- Carries one foot of a portable guide on the flat top of a casting mould.
- Datum: the outer heel of the foot, an angle 30 mm wide and 10 thick; x runs away from the cavity along its flat leg.
- The flat leg's underside is 32 mm above the mould. It has two countersunk holes for M5 × 20 screws at x = 27, 8.5 to each side of the middle.
- A 2 mm rubber pad lies between this part and the mould.
- The mould's edge is at x = 12. The foot's upright leg ends at x = 10, and a magnet starts at x = 68.
- Load: up to 525 N straight down: half the guide's weight, and the magnet's pull of 450 N when somebody leans on the guide.
- Wet, with scale about.
- 30 a year.

The height is fixed: 32 mm less the 2 mm pad leaves 30. Flat bar of 30 × 20 mm has that height as its stock width, so a 30 mm length sawn off needs no milling. The sawn length also matches the foot's width.

Standing 20 mm deep about x = 27, it covers x = 17 to 37. That puts it fully on the mould, 5 mm in from the edge and well short of the magnet. 525 N on 20 × 30 mm is 0.9 MPa, easy for the rubber and nothing for the metal.

Two M5 threads go in from the top, 12 mm deep. The screws reach 10 mm past the leg, so they don't bottom. 6061 cuts and taps cleanly, and anodising protects it from the wet. The threads are tapped in a jig, which keeps them at 8.5 mm from the middle.

CAD program (CadQuery, mm):

```python
"""Foot post, drawn upside down: z = 0 is its top, which meets the foot's flat leg, and z points down to the mould.

The origin is the middle of that face, at x = 27 from the foot's heel.
"""

import math
import cadquery as cq

PITCH = {2.5: 0.45, 3: 0.5, 4: 0.7, 5: 0.8, 6: 1, 8: 1.25}
DRILL_POINT = 118
PILOT_PAST = 2.5  # pitches of drilled hole under a blind thread
BEAM_W = 40
COPPER_X = 32
FOOT_W = 30
FOOT_T = 10
MAGNET_H = 32
PAD_T, PAD_L = COPPER_X - BEAM_W // 2 - FOOT_T, 20
POST_H = MAGNET_H - PAD_T
FOOT_SCREWS_Y = (-8.5, 8.5)
SCREW_SIZE, SCREW_DEPTH = 5, 12


def drill_point(d):
    return d / 2 / math.tan(math.radians(DRILL_POINT / 2))


def tapped_hole(size, depth):
    """A blind tapped hole with its pilot, as a solid that starts at the origin and points up."""
    d = round(size - PITCH[size], 1)
    deep = depth + PILOT_PAST * PITCH[size]
    return (
        cq.Workplane("XZ")
        .polyline([
            (0, 0),
            (size / 2, 0),
            (size / 2, depth),
            (d / 2, depth),
            (d / 2, deep),
            (0, deep + drill_point(d)),
        ])
        .close()
        .revolve(360, (0, 0), (0, 1))
    )


post = cq.Workplane("XY").box(PAD_L, FOOT_W, POST_H, centered=(True, True, False))
for y in FOOT_SCREWS_Y:
    post = post.cut(tapped_hole(SCREW_SIZE, SCREW_DEPTH).translate((0, y, 0)))

result = post
```
